Design the turning axle for a pair of track wheels, one wheel on each side of a hub. The same axle serves the road wheels and the idlers, 14 to a carrier, or 840 a year.

All distances are from the hub's middle, the same both ways. The hub holds two sealed 6205 bearings (25 x 52 x 15), each from 26 to 41. The wheels have a bore of 20 and a boss from 41 to 57; their treads are centred at 63. M12 flange nuts, 12 high, hold them on. Wheel and bearing ring must turn as one with the axle, without keys.

The hardest load is at the idler in full reverse: 10 kN, shared by the two wheels. It works in mud and water, and wheels are changed in the field.

Everything is clamped in one stack: nut, wheel, inner ring, shoulder. Friction then drives it and no key is needed. For this, each seat must end short of what is clamped on it. The 25 seat stops 0.5 inside the bearing's face, and the 20 seat 2.5 inside the wheel's.

The shoulder is 30 across and 52 long, between the bearings. It is also the largest diameter, so the axle is turned from ordinary bright bar in C45, one end at a time. Both ends are alike, so it can't be fitted the wrong way round.

Under the wheel's load, the hardest-worked section is the 20 seat where the wheel's boss begins: 5 kN x 22 mm = 110 N m on 785 mm³, or 140 MPa. At rest, C45 bright bar carries that three times over, as it yields at about 430 MPa. But the axle turns, so the stress reverses with every turn, and a sharp corner at 40.5, where the 20 seat begins, would about double it: 280 MPa, against some 250 that the turned bar stands for ever. The axle could crack there in long use at full load. So that corner has a radius of 1, which still clears the 0.5 chamfer in the wheel's bore. The factor is then about 1.7, or 240 MPa: just enough, and only the hardest load asks for it.

Each M12 thread has a relief at its root and runs to 76, which leaves 7 beyond the nut. Zinc plating protects the ends.

The part in CadQuery (millimetres):

```python
"""Wheel axle."""

import cadquery as cq

WHEEL_GAP = 43
WHEEL_WEB = 14
HUB_HALF = 41
HUB_SHOULDER = 26
WHEEL_BEARING = (25, 52, 15)
AXLE_HALF, AXLE_SEAT_D, NUT_D = 76, 20, 12
AXLE_ROOT_R = 1  # where the 20 seat begins, against fatigue; clears the chamfer in the wheel's bore

r, seat, end = WHEEL_BEARING[0] / 2 + 0.005, AXLE_SEAT_D / 2 - 0.02, WHEEL_GAP + WHEEL_WEB - 2.5
thread = NUT_D / 2

half = (
    cq.Workplane("XZ")
    .lineTo(15, 0)
    .lineTo(15, HUB_SHOULDER)
    .lineTo(r, HUB_SHOULDER)
    .lineTo(r, HUB_HALF - 1.5)
    .lineTo(r - 1, HUB_HALF - 0.5)
    .lineTo(seat + AXLE_ROOT_R, HUB_HALF - 0.5)
    .tangentArcPoint((seat, HUB_HALF - 0.5 + AXLE_ROOT_R), relative=False)
    .lineTo(seat, end - 0.5)
    # From a 20 seat: lead-in, relief and M12 thread
    .lineTo(AXLE_SEAT_D / 2 - 0.5, end)
    .lineTo(thread - 1.2, end)
    .lineTo(thread - 1.2, end + 3)
    .lineTo(thread, end + 3)
    .lineTo(thread, AXLE_HALF - 1.2)
    .lineTo(thread - 1.2, AXLE_HALF)
    .lineTo(0, AXLE_HALF)
    .close()
    .revolve(360, (0, 0), (0, 1))
)

result = half.union(half.mirror("XY"))
```
